Design the connection panel on top of a robot's outer arm. Positions count from the elbow axis, +x forward.
- It lies in the cover's recess, 155 by 77, from x = -40.7 to 114.7, rounded at the rear. The opening below is 56 wide, from x = -33 to 108.
- M4 threads below at (±10, ±33) and (102, ±33).
- A conduit elbow, M36 thread, Ø48 flange, with a nut 41 across flats, brings all leads in near the rear.
- The panel must come off the elbow while the leads stay in the conduit and plugged in.
- Fittings: two M14 air unions, one M12, a size A D-sub (29 by 11.5, posts 33.3 apart), a 22 mm push button with a Ø29 bezel, and a flush M4 earth stud.
- Loads: plugging by hand, and up to 100 N from the conduit.
- 500 a year.

A round hole would trap the panel on the conduit. So the elbow sits in a slot, 36.4 wide and open to the rear: with the nut loosened, the panel slides forward off it. The fork's two arms are 19.8 mm wide, and the elbow's flange overlaps each by 5.8.

The elbow stands at x = -8.5, where its nut, 23.7 mm to a corner, just clears the opening's rear. The D-sub follows at x = 28, lying across, then the two M14 unions side by side at 55. Button and M12 union share the front, with 3 mm between bezel and hexagon. All nuts stay inside the 56 mm opening, so they pass through when the panel is lifted.

It is 1.9 mm DC01 steel, laser cut and painted, 148 by 76. Steel holds the pressed-in earth stud, for which there is a Ø4 hole, and bears the clamped elbow. A flat part with ten or more openings needs no tool this way.

The part in CadQuery (millimetres):

```python
"""User panel."""

import cadquery as cq

SHEET = 1.9  # the panel's thickness
CLEAR = {3: 3.4, 4: 4.5, 5: 5.5, 6: 6.6, 8: 9}


def both(points):
    """The points and their twins across y = 0."""
    return [(x, side * y) for x, y in points for side in (1, -1)]


DSUB_CUTOUT = (29, 11.5)
DSUB_PITCH = 33.3
USER_X = (-40, 114)
USER_W = 76
USER_STAY_SCREWS = [(x, y) for y in (33, -33) for x in (10, -10)]
USER_FRONT_SCREWS = both([(102, 33)])
ELBOW_SLOT = 36.4  # the panel lifts by 60 and slides off the elbow; the cover then lifts along the conduit with all leads plugged in
TOP_ELBOW_X = -8.5
TOP_DSUB = (28, 0)
TOP_AIR_6 = both([(55, 13)])
TOP_AIR_4 = (92, 17)
BUTTON_AT = (86, -8)
USER_EARTH = (72, 20)
STUD_HOLE = 4


def dsub_cutout(at):
    """For the rear shell, with a notch for a jack post at each end."""
    window = cq.Workplane("XY").center(*at).rect(*DSUB_CUTOUT[::-1]).extrude(SHEET).edges("|Z").fillet(2)
    notches = cq.Workplane("XY").center(*at).slot2D(DSUB_PITCH + 3.2, 3.2, 90).extrude(SHEET)
    return window.union(notches)


def user_outline():
    return (
        cq.Workplane("XY")
        .box(USER_X[1] - USER_X[0], USER_W, SHEET, centered=(False, True, False))
        .translate((USER_X[0], 0, 0))
        .edges("|Z").edges("<X").fillet(USER_W / 2 - 0.5)
        .edges("|Z").edges(">X").fillet(6)
    )


elbow_slot = (
    cq.Workplane("XY")
    .center(TOP_ELBOW_X - USER_W / 2, 0)
    .slot2D(USER_W + ELBOW_SLOT, ELBOW_SLOT)
    .extrude(SHEET)
)
forked = user_outline().cut(elbow_slot).edges("|Z").edges("<X").fillet(2)

panel = (
    forked.cut(dsub_cutout(TOP_DSUB))
    .faces(">Z").workplane(origin=(0, 0, SHEET))
    .pushPoints(USER_STAY_SCREWS + USER_FRONT_SCREWS).hole(CLEAR[4])
    .pushPoints(TOP_AIR_6).hole(14.3)
    .pushPoints([TOP_AIR_4]).hole(12.3)
    .pushPoints([BUTTON_AT]).hole(22.3)
    .pushPoints([USER_EARTH]).hole(STUD_HOLE)
)

result = panel
```
